A spring-loaded pin sits in the nose of a fuel pump's piston, and this bush keeps it from being pushed out. Measured inward from the nose's face, the piston has a 6.5 mm bore 7 mm deep and a 6.3 mm pocket beyond; the pin has a 3.8 mm shank and a 6 mm collar, whose front lies at 8 mm when the pump is locked and must then have 1.5 to 2.5 mm of free travel toward the bush. The spring presses the collar on the bush with 11 N, the nose can strike the pump's head with 250 N, the pin must be free to shift sideways by 0.1 mm, and 10,000 are needed a year.

With only 11 N to hold, a press fit is enough and needs no thread in a small bore. The bush is C360 brass, turned from bar in one chucking, with a knurled outside of 6.52 mm for the 6.5 mm bore.

Its length of 6 mm puts the stop face 2 mm ahead of the collar, in the middle of the allowed travel. It also ends flush with the piston's nose, so the piston's wider face takes most of the blow against the head.

The 4 mm hole leaves the shank 0.1 mm all round to find its seat, and lets fuel in and out of the pocket behind. The collar still overlaps the bush by 0.7 mm all round outside the hole's 0.3 mm chamfer. The outside tapers over the first 0.6 mm so that the bush starts straight.

The model, in CadQuery:

```python
"""Pin retainer. z = 0 is the stop face, 6 mm inside the piston's nose; Z points out toward the nose's face."""

import cadquery as cq

SEAT_D = 6.5
RETAINER_L, RETAINER_HOLE, RETAINER_GRIP = 6, 4, 0.02  # knurled and pressed in
EDGE = 0.3

d = SEAT_D + RETAINER_GRIP
retainer = (
    cq.Workplane("XZ")
    .polyline(
        [
            (RETAINER_HOLE / 2 + EDGE, 0),
            ((d - EDGE) / 2, 0),
            (d / 2, 2 * EDGE),
            (d / 2, RETAINER_L),
            (RETAINER_HOLE / 2, RETAINER_L),
            (RETAINER_HOLE / 2, EDGE),
        ]
    )
    .close()
    .revolve(360, (0, 0, 0), (0, 1, 0))
)

result = retainer
```
